A throwaway trough from which a multichannel pipette draws reagent. Datum: the bench, under the middle of the tip row.

- Hold 50 ml of water, buffer or dilute alcohol at 4 to 40 °C, with the level visible and marked at 25 and 50 ml.
- Accept 12 tips on the centre line, 9 mm apart, the outer ones at ±49.5 mm. They are 1 mm across at the end and 6 mm across 30 mm higher, and reach 35 mm below the rim.
- Keep 2 mm of depth under every tip with 1 ml left.
- Stand steadily within 160 x 80 mm.
- Pour off in one narrow stream, with either hand.
- Nest with identical pieces, either way round, without wedging: 100 within 1200 mm, the lowest carrying 10 N.
- Bear a 3 N pinch a side, and 2 N from the tip row.
- Weigh 12 g at most.
- Tools have no moving parts; 2,000,000 are needed a year.

Twelve tips span 100 mm over their ends, so a channel 103 mm long on the tool side runs along the floor. Two millimetres of depth in it takes only 0.5 ml.

The mass limit and the volume point to thermoforming. Clear PVC sheet of 0.75 mm draws down to a mean of 0.28 mm and gives 9.5 g.

The trough hangs from a rim inside a skirt, which keeps the channel 3.7 mm off the bench. Ledges along the skirt stiffen the grip. Each corner has a rising groove to pour from, and the fill marks are pressed into one trough wall.

Leaning walls alone would wedge in a stack. Four pockets therefore have level sills that land on the rim below at a 10.3 mm pitch, so 100 pieces take 1,052 mm. The pockets sit symmetrically, so direction doesn't matter. They close under the rim, which leaves a small undercut; the open skirt must spring over it on release.

CAD program (CadQuery, mm):

```python
"""Reservoir. One wall thickness over the form, out to the edge of the flange."""

import cadquery as cq
from math import cos, radians, sin, tan

SHEET = 0.75  # gauge on the roll
WALL = 0.28  # the mean throughout; a plug evens the draw, which alone would leave 0.12 at the channel's ends
EDGE_R = SHEET  # least radius on the tool
HEIGHT = 33.7
FLANGE_L, FLANGE_W, FLANGE_R, FOOT_R = 141, 66, 16, 1.2
LAND_H, LAND_DRAFT = 2, 5  # the tool's land under the flange, whose edge is the trim line
RIM_L, RIM_W = 116, 38.5
SIDE_DRAFT, END_DRAFT = 4, 9
LEDGE_Z, LEDGE_W, LEDGE_FALL, LEDGE_R = (21.7, 8.7), 2.4, 0.4, 1.6
COLUMN_X, COLUMN_Y, COLUMN_R, COLUMN_DRAFT = 52.5, 14, 7.8, 12
SIDE_BLEND, END_BLEND = 1.3, 3
LIP_R, LIP_OUT, LIP_DRAFT = 4, 1, 3
TROUGH_L, TROUGH_W, TROUGH_D = 107, 28.5, 30
TROUGH_SIDE_DRAFT = 9
TROUGH_END_DRAFT = 3  # steep, so that the outer tips pass down the end walls
CORNER_R, FLOOR_R, FLOOR_Z, FLOOR_RISE = 3.5, 3, 6.3, 3
CHANNEL_L, CHANNEL_BLEND = 103, 1.3
CHANNEL_R, CHANNEL_FLANK, CHANNEL_VEE = 1.5, 30, 7.5  # section of the channel
SPOUT_REACH, SPOUT_SLOPE, SPOUT_L, SPOUT_BLEND = 7.6, 25, 17, 3
SPOUT_R, SPOUT_FLANK, SPOUT_VEE = 3, 30, 12
POCKET_X, POCKET_Z, POCKET_W, POCKET_H, POCKET_D, SILL_W = 26.5, 23.7, 7.5, 8, 2.3, 3
BACK_H, BACK_DRAFT, BACK_R, POCKET_CORNER = 3.5, 1.5, 2, 1.2  # an upright back keeps the overhang short
MARKS = ((-19, 18.9), (24.5, 28.5))
BAR_L, BAR_R, BAR_D = 16, 0.9, 0.5
LEADER_R, LEADER_D, LEADER_GAP = 1.4, 0.8, 1.5


def run(rise, angle):
    return rise * tan(radians(angle))


def both_sides(half):
    """A symmetric outline from its right half."""
    return half + [(-u, v) for u, v in reversed(half) if u]


def creases(body, low=0, high=HEIGHT):
    """The edges between two heights at which faces meet at an angle."""
    part = body.val()

    def is_crease(edge):
        middle = edge.positionAt(0.5)
        if not low + 0.01 < middle.z < high - 0.01:
            return False
        beside = edge.ancestors(part, "Face").Faces()
        return beside[0].normalAt(middle).getAngle(beside[-1].normalAt(middle)) > radians(1)

    return body.edges().filter(is_crease)


def corners():
    """The top of each column, with x pointing diagonally outward."""
    return [cq.Location((sx * COLUMN_X, sy * COLUMN_Y, HEIGHT), (0, 0, 1), 45 + 90 * k)
            for k, (sx, sy) in enumerate(((1, 1), (-1, 1), (-1, -1), (1, -1)))]


def copies(solid, places):
    """The solid at each of the places."""
    return cq.Workplane("XY").newObject([solid.moved(place) for place in places])


def hanging_cone(radius, height, draft):
    """A cone that widens downward from its top at the origin, with its seam toward -x."""
    cone = cq.Solid.makeCone(radius + run(height, draft), radius, height, cq.Vector(0, 0, -height), cq.Vector(0, 0, 1))
    return cone.moved(cq.Location((0, 0, 0), (0, 0, 1), 180))


def vee(radius, flank, depth):
    """A V section whose round bottom lies on the origin."""
    tip = radius - radius / sin(radians(flank))
    points = both_sides([(0, tip), (run(depth, flank), tip + depth)])
    return cq.Sketch().polygon(points + points[:1]).vertices("<Y").fillet(radius).reset()


def skirt():
    """The outer body on its land, still solid."""
    y, z = RIM_W / 2, HEIGHT
    tiers, radii = [(y, z)], [0, *[LEDGE_R, EDGE_R] * len(LEDGE_Z), 0]
    for ledge in LEDGE_Z:
        y, z = y + run(z - ledge, SIDE_DRAFT) + LEDGE_W, ledge - LEDGE_FALL
        tiers += [(y - LEDGE_W, ledge), (y, z)]
    tiers.append((y + run(z, SIDE_DRAFT), 0))
    outline = both_sides(tiers)
    section = cq.Sketch().polygon(outline + outline[:1])
    for (u, v), radius in zip(outline, radii + radii[::-1]):
        if radius:
            section = section.reset().vertices(cq.selectors.NearestToPointSelector((u, v, 0))).fillet(radius)
    section = section.reset()

    ends = (
        cq.Workplane("XZ")
        .polyline(both_sides([(RIM_L / 2 + run(HEIGHT, END_DRAFT), 0), (RIM_L / 2, HEIGHT)]))
        .close()
        .extrude(COLUMN_Y, both=True)
    )
    body = (
        cq.Workplane("YZ")
        .placeSketch(section)
        .extrude(COLUMN_X, both=True)
        .union(ends)
        .union(copies(hanging_cone(COLUMN_R, HEIGHT, COLUMN_DRAFT), corners()))
    )
    body = creases(body).filter(lambda e: abs(e.positionAt(0.5).y) <= COLUMN_Y).fillet(END_BLEND)
    body = creases(body).fillet(SIDE_BLEND)

    lip = cq.Location((COLUMN_R + LIP_OUT - LIP_R, 0, 0))
    body = body.union(copies(hanging_cone(LIP_R, HEIGHT / 2, LIP_DRAFT), [corner * lip for corner in corners()]))
    body = creases(body).fillet(LIP_R)

    flange = (
        cq.Workplane("XY")
        .placeSketch(cq.Sketch().rect(FLANGE_L, FLANGE_W).vertices().fillet(FLANGE_R).reset())
        .extrude(-LAND_H, taper=-LAND_DRAFT)
    )
    body = body.union(flange)
    flange_top = sorted(body.faces("|Z").vals(), key=lambda f: f.Center().z)[1]
    return body.newObject(flange_top.innerWires()[0].Edges()).fillet(FOOT_R)


def end_walls(length, z):
    """The room between the trough's end walls, of that length at height z."""
    return (
        cq.Workplane("XZ")
        .polyline(both_sides([(length / 2 + run(h - z, TROUGH_END_DRAFT), h) for h in (0, HEIGHT)]))
        .close()
        .extrude(TROUGH_W, both=True)
    )


def trough():
    """The room for the liquid: leaning walls, a V floor and the channel along it."""
    bottom, shoulder = HEIGHT - TROUGH_D, FLOOR_Z + FLOOR_RISE
    channel = (
        cq.Workplane("YZ", origin=(0, 0, bottom))
        .placeSketch(vee(CHANNEL_R, CHANNEL_FLANK, CHANNEL_VEE))
        .extrude(TROUGH_L / 2, both=True)
        .intersect(end_walls(CHANNEL_L, bottom))
    )
    channel = creases(channel, high=shoulder).fillet(CHANNEL_BLEND)

    floor = TROUGH_W / 2 - run(HEIGHT - shoulder, TROUGH_SIDE_DRAFT)
    points = both_sides([(0, FLOOR_Z), (floor, shoulder), (TROUGH_W / 2, HEIGHT)])
    section = cq.Sketch().polygon(points + points[:1]).vertices("<Y").fillet(2 * FLOOR_R).reset()
    room = (
        cq.Workplane("YZ")
        .placeSketch(section)
        .extrude(TROUGH_L / 2, both=True)
        .intersect(end_walls(TROUGH_L, HEIGHT))
    )
    room = creases(room, low=shoulder).fillet(CORNER_R)
    room = creases(room).fillet(FLOOR_R)
    room = room.union(channel)
    return creases(room).fillet(CHANNEL_BLEND)


def pocket():
    """A recess in a long wall at y = 0: a level sill, an upright back and a ramp. It starts outside the wall."""
    out, knee = POCKET_D / 5, POCKET_D - run(BACK_H, SIDE_DRAFT - BACK_DRAFT)
    top = POCKET_H + (POCKET_H - BACK_H) * out / knee
    points = [(y, run(y, SIDE_DRAFT)) for y in (-out, POCKET_D)] + [(knee, BACK_H), (-out, top)]
    side = (
        cq.Sketch()
        .polygon(points + points[:1])
        .vertices(cq.selectors.NearestToPointSelector((knee, BACK_H, 0)))
        .fillet(BACK_R)
        .reset()
    )
    plan = (
        cq.Workplane("XY")
        .polyline(both_sides([(POCKET_W - SILL_W / 2, -POCKET_D), (0, POCKET_D * POCKET_W / (POCKET_W - SILL_W))]))
        .close()
        .extrude(top + out, both=True)
    )
    recess = cq.Workplane("YZ").placeSketch(side).extrude(POCKET_W, both=True).intersect(plan)

    def in_wall(edge):
        return 0 <= edge.positionAt(0.5).y <= POCKET_D + 0.01

    recess = creases(recess, out).filter(in_wall).fillet(POCKET_CORNER)
    recess = creases(recess, 0, out).filter(in_wall).fillet(EDGE_R)
    return recess.val()


def on_wall(x, y, z, draft):
    """The place at height z on a wall that leans toward -y from y at the rim."""
    return cq.Location((x, y - run(HEIGHT - z, draft), z), (1, 0, 0), -draft)


def groove(length, radius, depth):
    """A round groove with round ends, that deep in a wall at y = 0, rising from z = 0."""
    mid = radius * cos(radians(45))
    return (
        cq.Workplane("YZ")
        .moveTo(0, 0)
        .threePointArc((-mid, radius - mid), (-radius, radius))
        .lineTo(-radius, length - radius)
        .threePointArc((-mid, length - radius + mid), (0, length))
        .close()
        .revolve(360, (0, 0, 0), (0, 1, 0))
        .translate((0, depth - radius, 0))
        .val()
    )


def form():
    """The shape that the hot sheet is drawn over."""
    body = skirt().cut(trough())

    spout = (
        cq.Workplane("YZ", origin=(1, 0, 0))
        .placeSketch(vee(SPOUT_R, SPOUT_FLANK, SPOUT_VEE))
        .extrude(-SPOUT_L)
        .val()
    )
    tip = cq.Location((SPOUT_REACH, 0, 0), (0, 1, 0), -SPOUT_SLOPE)
    for corner in corners():
        body = body.cut(copies(spout, [corner * tip]))
    body = creases(body).fillet(SPOUT_BLEND)

    places = [cq.Location((0, 0, 0), (0, 0, 1), turn) * on_wall(x, -RIM_W / 2, POCKET_Z, SIDE_DRAFT)
              for turn in (0, 180) for x in (-POCKET_X, POCKET_X)]
    body = body.cut(copies(pocket(), places))

    for x, level in MARKS:
        place = on_wall(x, TROUGH_W / 2, level, TROUGH_SIDE_DRAFT)
        lying = cq.Location((-BAR_L / 2, 0, 0), (0, 1, 0), 90)
        body = body.cut(copies(groove(BAR_L, BAR_R, BAR_D), [place * lying]))
        above = cq.Location((0, 0, LEADER_GAP))
        body = body.cut(copies(groove(TROUGH_D, LEADER_R, LEADER_D), [place * above]))
    body = creases(body).fillet(EDGE_R)
    return body.faces(">Z").edges().fillet(EDGE_R)


skin = cq.Shell.makeShell(form().faces().filter(lambda f: f.Center().z > -0.01).vals())

result = cq.Workplane(obj=cq.Face.thicken(skin, WALL))
```
